- The open side of a robot's cast forearm holds two belt drives. This part closes it against dust, spatter and fingers.
- Datum: x along the forearm from the elbow, z up from the roll axis. Heights are measured outward from the casting's flat rim.
- The rim's outer edge joins these circles (x, z, radius) by tangents: (230, −32, 16), (282, −30, 16), (345, −34, hollow 40), (642, 0, 47), (677, 8, 17), (648, 32, 26), (355, 62, 40), (238, 78, 24).
- M4 threads: (226, 80), (372, 89), (528, 67), (684, 4), (518, −16), (348, 16), (227, −36).
- Tallest contents: pulleys of 32 mm diameter at (640, 0) and 22.3 mm at (264, 70), with a belt between them. The pulleys reach 21.5 mm above the rim.
- It swings with the arm and carries only itself. Air is at 0 to 45 °C.
- Make 3,000 a year.

The pulleys set the depth. The cover stands 26 mm high with a 3 mm wall, so its inside is at 23 mm and clears them by 1.5 mm. The sides are upright for 11 mm and then slope to a smaller crown, which still leaves room for the pulleys at both ends.

The outline is curved and 480 mm long. Folded sheet could not follow it without many joints, and 3,000 a year pays for a mould. PC-ABS is tough and shrinks little.

Length still matters at the screws. The end ones are 458 mm apart along the arm, and 0.1% of scatter in shrinkage moves them by 0.46 mm. The holes are therefore 5 mm, which gives an M4 screw 0.5 mm each way.

Each screw sits on a 3 mm seat in a notch that opens to the edge, so the mould opens straight. Draft is 2° and inside corners have R1.5. A groove 0.8 mm deep runs along the outside.

The model, in build123d:

```python
"""Forearm cover. x and z are the brief's; the casting's rim lies at y = -105, and heights run from it toward -y."""

import math
from build123d import *

COVER_WALL, COVER_DRAFT, COVER_SEAT = 3, 2, 3
COVER_FILLET, NOTCH_FILLET = 1.5, 1  # in a cover's inside corners, and round its screws' seats
NOTCH_MOUTH = 6  # half the width of a screw's notch, at its outer end
COVER_HOLE, LONG_COVER_HOLE = 4.6, 5  # for M4; the forearm cover's take up the scatter of its shrinkage
FOREARM_OUTLINE = [(230, -32, 16), (282, -30, 16), (345, -34, -40), (642, 0, 47), (677, 8, 17), (648, 32, 26), (355, 62, 40), (238, 78, 24)]
RIM_Y = -105
COVER_Y = -131
COVER_SCREWS = [(226, 80, 180), (372, 89, 78), (528, 67, 80), (684, 4, 0), (518, -16, 262), (348, 16, 265), (227, -36, 225)]  # x, z, way of the notch
COVER_GROOVE = ((395, 40), (608, 6))
WAYS = {"x": (1, 0, 0), "y": (0, 1, 0), "z": (0, 0, 1)}


def point(axis, level, u, v):
    """A point at a level along an axis; u and v are the two other coordinates, in the order x, y, z."""
    return Vector({"x": (level, u, v), "y": (u, level, v), "z": (u, v, level)}[axis])


def at(way, level, points=((0, 0),)):
    """Places on a face that looks along way ("+x", "-y", ...), each with its z out of that face."""
    out = Vector(WAYS[way[1]]) * (1 if way[0] == "+" else -1)
    return [Location(Plane(point(way[1], level, u, v), WAYS["y" if way[1] == "x" else "x"], out)) for u, v, *_ in points]


def ring(pcd, count, centre=(0, 0), start=0.0, step=None):
    turns = [math.radians(start + k * (step or 360 / count)) for k in range(count)]
    return [(centre[0] + pcd / 2 * math.cos(t), centre[1] + pcd / 2 * math.sin(t)) for t in turns]


def arcs(chain, inset=0.0):
    """Each circle of a chain as centre, signed radius, and the angles of its outward normal where the outline joins and leaves it."""
    normals = []
    for (u0, v0, r0), (u1, v1, r1) in zip(chain, chain[1:] + chain[:1]):
        normals.append(math.atan2(v1 - v0, u1 - u0) - math.acos((r0 - r1) / math.hypot(u1 - u0, v1 - v0)))
    out = []
    for k, (u, v, r) in enumerate(chain):
        sweep = (normals[k] - normals[k - 1]) % math.tau - (math.tau if r < 0 else 0)
        out.append((u, v, r - inset, normals[k - 1], normals[k - 1] + sweep))
    return out


def outline(chain, axis, level, inset=0.0, shift=(0, 0)):
    if len(chain) == 1:
        (u, v, r), = chain
        return Wire.make_circle(r - inset, Plane(at("+" + axis, level, [(u + shift[0], v + shift[1])])[0]))
    bends = [[point(axis, level, u + shift[0] + r * math.cos(t), v + shift[1] + r * math.sin(t)) for t in (a, (a + b) / 2, b)] for u, v, r, a, b in arcs(chain, inset)]
    edges = []
    for bend, following in zip(bends, bends[1:] + bends[:1]):
        edges += [Edge.make_three_point_arc(*bend), Edge.make_line(bend[2], following[0])]
    return Wire(edges)


def lofted(chain, axis, *levels):
    """A solid through one outline at several (level, inset) or (level, inset, shift)."""
    return Solid.make_loft([outline(chain, axis, *level) for level in levels], ruled=True)


def rim_of(solid, axis, level):
    k = "xyz".index(axis)
    return [e for e in solid.edges() if all(abs(tuple(e @ t)[k] - level) < 1e-4 for t in (0, 0.4, 1))]


def less(*shapes):
    add(list(shapes), mode=Mode.SUBTRACT)


def notches(screws, axis, start, end, inset=0.0, mouth=NOTCH_MOUTH):
    """Recesses, open to the edge, in which a cover's screws lie."""
    lean = abs(end - start) * math.tan(math.radians(COVER_DRAFT))
    return [lofted([(u, v, 4.6), (*ring(44, 1, (u, v), way)[0], mouth)], axis, (start, inset), (end, inset - lean)) for u, v, way in screws]


def sharp_edges(solid, but=()):
    """The edges at which two faces meet at an angle."""
    faces = solid.faces()
    normals = lambda edge: [face.normal_at(edge @ 0.5) for face in faces if edge in face.edges()]
    return [edge for edge in solid.edges() if edge not in but and (n := normals(edge))[0].get_angle(n[-1]) > 3]


def cover_shell(chain, way, level, height, band, bevel, screws, shift=(0, 0), boss_mouth=NOTCH_MOUTH, hole=COVER_HOLE):
    """A shallow shell on a face: upright for band, then bevelled to its crown. Inside, the boss round each notch widens toward the wall."""
    axis, sign = way[1], 1 if way[0] == "+" else -1
    up, lean = (lambda h: level + sign * h), band * math.tan(math.radians(COVER_DRAFT))
    with BuildPart() as room:
        add(lofted(chain, axis, (up(-1), COVER_WALL), (up(band - 1), COVER_WALL + lean), (up(height - COVER_WALL), bevel + COVER_WALL * 0.5, shift)))
        less(*notches(screws, axis, up(-2), up(height), -COVER_WALL + 0.75, boss_mouth))
        fillet(sharp_edges(room.part, rim_of(room.part, axis, up(-1))), COVER_FILLET)
    with BuildPart() as shell:
        outer = lofted(chain, axis, (up(0), 0), (up(band), lean), (up(height), bevel, shift))
        add(outer.fillet(2.5, rim_of(outer, axis, up(height))))
        less(room.part, *[notch.fillet(NOTCH_FILLET, rim_of(notch, axis, up(COVER_SEAT))) for notch in notches(screws, axis, up(COVER_SEAT), up(height + 1))])
        less(*[lofted([(u, v, hole / 2)], axis, (up(-1), 0), (up(COVER_SEAT + 1), -0.1)) for u, v, _ in screws])
    return shell.part


(x0, z0), (x1, z1) = COVER_GROOVE
shell = cover_shell(FOREARM_OUTLINE, "-y", RIM_Y, RIM_Y - COVER_Y, 11, 8.5, COVER_SCREWS, (0, -4), hole=LONG_COVER_HOLE)
with BuildPart() as cover:
    add(shell)
    less(lofted([(x0, z0, 2.4), (x1, z1, 2.4)], "y", (COVER_Y - 0.5, 0), (COVER_Y + 0.8, 1.3)))

result = cover.part
```
